Hold a stepper motor behind an instrument's back wall, where it drives a screw inside through a belt.

Datum: the wall's outer face, the belt's middle plane and the screw's axis, which is 25 mm inside that face.

1. Motor axis: 21.7 mm behind the face and 17.9 mm below the screw's axis, parallel to it.
2. Motor face: 5.2 mm to the right of the belt plane, body to the right. It has a 10 mm pilot and two M3 threads 21 mm above and below its axis. Its body is 35 mm in diameter, with a 37 mm ring round its rear end from 15.3 mm behind the motor face.
3. The motor's pulley ends 2.4 mm from the motor face.
4. Belt tension is set by moving the motor at least 1 mm each way along the line of centres, 21° below horizontal.
5. Belt pull: up to 20 N.
6. The wall is 1 mm stainless 304. It is free for attachment from 3.5 mm right of the belt plane and from 18 mm below the screw's axis. The instrument's roof, 1 mm thick, lies 6 mm above the screw's axis and reaches 11 mm behind the wall's outer face.
7. Damp air. Quantity: 3,000 a year.

A plate across the motor's axis and a foot on the wall make a single-fold part. Laser and brake suit 3,000 a year without a die, and 304 spot-welds to the 304 wall and needs no coating.

The sheet has to fit between motor and pulley. At 1.5 mm it leaves 0.9 mm to the pulley. It is strong and stiff enough: the belt's 20 N acts 4.5 mm from the plate's middle, and 90 N·mm on a section 26 mm wide gives about 9 MPa and bends the plate by less than 0.1° over the 22 mm to the wall.

The foot is 26 mm high and turns to the right, away from the belt. It stays below the motor's axis, where the wall is free. Above it the plate stands 3.5 mm off the wall, and its front edge slopes back to pass the roof's rim by 1.2 mm. The ring on the motor clears the foot by 0.7 mm when the motor is moved 1 mm toward the screw, and by 0.1 mm at the slots' end.

Three slots lie 21° below horizontal, so the motor moves straight along the line of centres. Each gives its pilot or screw 1.7 mm either way. The pilot's slot is 10.4 mm wide, which guides the motor while the belt is tensioned.

The model, in FreeCAD:

```python
"""X motor bracket. The motor slides in its slots to tension the belt.
x points right, y to the rear and z up. The wall's outer face is at y = 77, the belt's middle plane at x = -118, and the screw's axis at y = 52, z = 139."""

import math
import FreeCAD as App
import Part
from FreeCAD import Vector

LARGE_CLEAR = 3.4
SHEET, BRACKET = 1.0, 1.5                      # each is bent at a radius of its own thickness
BACK_Y = 76
EAR_R = 21
PILOT_D = 10
PITCH = 2
BELT_AT = 5.2
MOTOR_TEETH = 12
X_TEETH = 14
X_BELT = 63
X_SCREW = (52, 139)
X_BELT_X = -118
X_BELT_SLOPE = -21


def polar(radius, angle, about=(0, 0)):
    return about[0] + radius * math.cos(math.radians(angle)), about[1] + radius * math.sin(math.radians(angle))


def centres(belt, small, large):
    """Centre distance that a belt of so many teeth gives."""
    free, step = PITCH * (belt - (small + large) / 2), PITCH * (large - small) / math.pi
    return (free + math.sqrt(free**2 - 2 * step**2)) / 4


X_MOTOR = polar(centres(X_BELT, MOTOR_TEETH, X_TEETH), X_BELT_SLOPE, X_SCREW)
X_FACE = X_BELT_X + BELT_AT


def prism(points, way):
    """A closed polygon, extruded."""
    return Part.Face(Part.makePolygon(points + points[:1])).extrude(way)


def rounded(shape, radius, *middles):
    """Fillets the edges whose midpoints are given."""
    edges = [e for e in shape.Edges if any((e.CenterOfMass - m).Length < 1e-4 for m in middles)]
    return shape.makeFillet(radius, edges)


def slot(centre, length, width, angle=0):
    """An oblong with round ends through the motor's plate, its overall length along the angle."""
    run, r = (length - width) / 2, width / 2
    a, b, c, d = Vector(0, -run, -r), Vector(0, run, -r), Vector(0, run, r), Vector(0, -run, r)
    edges = [
        Part.LineSegment(a, b).toShape(),
        Part.Arc(b, Vector(0, run + r, 0), c).toShape(),
        Part.LineSegment(c, d).toShape(),
        Part.Arc(d, Vector(0, -run - r, 0), a).toShape(),
    ]
    oblong = Part.Face(Part.Wire(edges)).extrude(Vector(BRACKET, 0, 0))
    oblong.Placement = App.Placement(Vector(X_FACE - BRACKET, *centre), App.Rotation(Vector(1, 0, 0), angle))
    return oblong


rear, (y, z) = BACK_Y + SHEET, X_MOTOR
outer = X_FACE - BRACKET

# folded lower part
low, high = z - EAR_R - 6, z - 1
angle = prism([
    Vector(outer, y + 9, low),
    Vector(outer, rear, low),
    Vector(X_FACE + 16, rear, low),
    Vector(X_FACE + 16, rear + BRACKET, low),
    Vector(X_FACE, rear + BRACKET, low),
    Vector(X_FACE, y + 9, low),
], Vector(0, 0, high - low))
angle = rounded(angle, 2 * BRACKET, Vector(outer, rear, (low + high) / 2))
angle = rounded(angle, BRACKET, Vector(X_FACE, rear + BRACKET, (low + high) / 2))

# flat upper part
top = z + EAR_R + 5.5
plate = prism([
    Vector(outer, rear + 2 * BRACKET + 0.5, z - 1),
    Vector(outer, y + 9, z - 1),
    Vector(outer, y + 9, top),
    Vector(outer, y - 8, top),
    Vector(outer, rear + 2 * BRACKET + 0.5, z + 6),
], Vector(BRACKET, 0, 0))
plate = rounded(plate, 4, Vector(outer + BRACKET / 2, y + 9, top), Vector(outer + BRACKET / 2, y - 8, top))

bracket = angle.fuse(plate).removeSplitter()
bracket = bracket.cut(slot(X_MOTOR, PILOT_D + 3.4, PILOT_D + 0.4, X_BELT_SLOPE))
for side in (-1, 1):
    bracket = bracket.cut(slot((y, z + side * EAR_R), LARGE_CLEAR + 3, LARGE_CLEAR, X_BELT_SLOPE))

result = bracket
Part.show(result)
```
